Please design the roof that closes the cab of a small teaching tractor. Pupils take it off by hand, often, and without tools.

It sits between two upright side plates, each 7 mm thick, with 42 mm between them. Their top edges rise 3.2° to the rear. Measured along that edge from the cab's front corner, each plate has two open slots, starting at 20.5 and 70 mm. Every slot is 24.3 mm long and 11.6 mm deep, and its lower rear corner is rounded to 4 mm. A finger 2.3 mm thick covers the first 6.7 mm of it from above. Behind the slots each plate has a free 5 mm hole, its centre 100.2 mm from the corner and 7.6 mm below the edge. The roof must not stand out past the plates' outer faces, 56 mm apart.

It carries nothing, but must stay on when the tractor is tipped or picked up by it (0.8 kg). Indoor use, 200 a year.

The slots suggest the motion: drop in, then slide forward under the fingers. Four tabs on a flat plate do this, so the roof is one laser-cut piece of 7 mm plywood. One loose part, a wooden dowel, locks it.

Each tab is 16 mm long. It drops through the 17.6 mm left open behind the finger, then slides to the slot's front end, where the finger covers 6.7 mm of it. The slot leaves 8.3 mm of travel, enough to clear the finger again. Under the finger there is 9.3 mm of height for a 7 mm tab, so it slides freely and may rattle a little. On the way out its rear edge climbs 0.8 mm up the slot's rounded corner before it clears the finger, within that 2.3 mm of play.

The body is 41.6 mm wide, 0.2 mm clear of each side plate. The tabs end flush with the plates' outer faces, at 56 mm, and have 1.5 mm corners. The plate is 94 mm long. Picked up level, the tractor hangs on the fingers. With the tabs alone, the roof could slide out when the tractor is tipped far back. Held by the roof with its nose down, the tractor could slide off and fall: at a friction of 0.3 this starts at 16.7° - 3.2° = 13.5°, and 6.7 mm of slide is enough. So the body runs back to 97 mm from the cab's front corner, and a 5 mm dowel, 54 mm long, is pushed firmly into the two holes behind it until neither end stands out past the plates. The dowel's front is at 100.2 - 2.5 = 97.7 mm. That leaves 0.7 mm of slide, so the fingers still cover 6 mm of each tab. Pupils take the dowel out by hand before the roof: they grip it between the plates and slide it out through one of them. Once it has worn loose it could slip out sideways, so it is then replaced. It is cut from plain rod, and the model below is the plywood piece alone.

The part in CadQuery (millimetres):

```python
"""Roof. x runs to the rear along the side plates' top edges, from the cab's front corner, with the roof slid home.

y = 0 is midway between the plates; z = 0 is the roof's underside, on the slots' floors, 11.6 below those edges.
"""

import cadquery as cq

SHEET = 7  # set to each batch's measured thickness, 6.4 to 7.4; the gap between the side plates stays
GAP = 42  # between the side plates
WALL_IN = GAP / 2
WALL_OUT = WALL_IN + SHEET
ROOF_SLOT_U = 20.5
ROOF_SLOT_PITCH = 49.5
SIDE_PLAY = 0.2
CROSS_W, TAB_R = GAP - 2 * SIDE_PLAY, 1.5
ROOF_FRONT_U, ROOF_REAR_U, ROOF_TAB = 3, 97, 16  # the rear edge ends 0.7 in front of the 5 x 54 dowel that locks the roof


def tabbed(start, end, tabs, length):
    """A cross plate from start to end along x, with a tab through each side plate from each x in tabs."""
    plate = cq.Workplane("XY", origin=(start, 0, 0)).box(end - start, CROSS_W, SHEET, centered=(False, True, False))
    for x in tabs:
        tab = (
            cq.Workplane("XY", origin=(x, 0, 0))
            .box(length, 2 * WALL_OUT, SHEET, centered=(False, True, False))
            .edges("|Z")
            .fillet(TAB_R)
        )
        plate = plate.union(tab)
    return plate


result = tabbed(ROOF_FRONT_U, ROOF_REAR_U, (ROOF_SLOT_U, ROOF_SLOT_U + ROOF_SLOT_PITCH), ROOF_TAB)
```
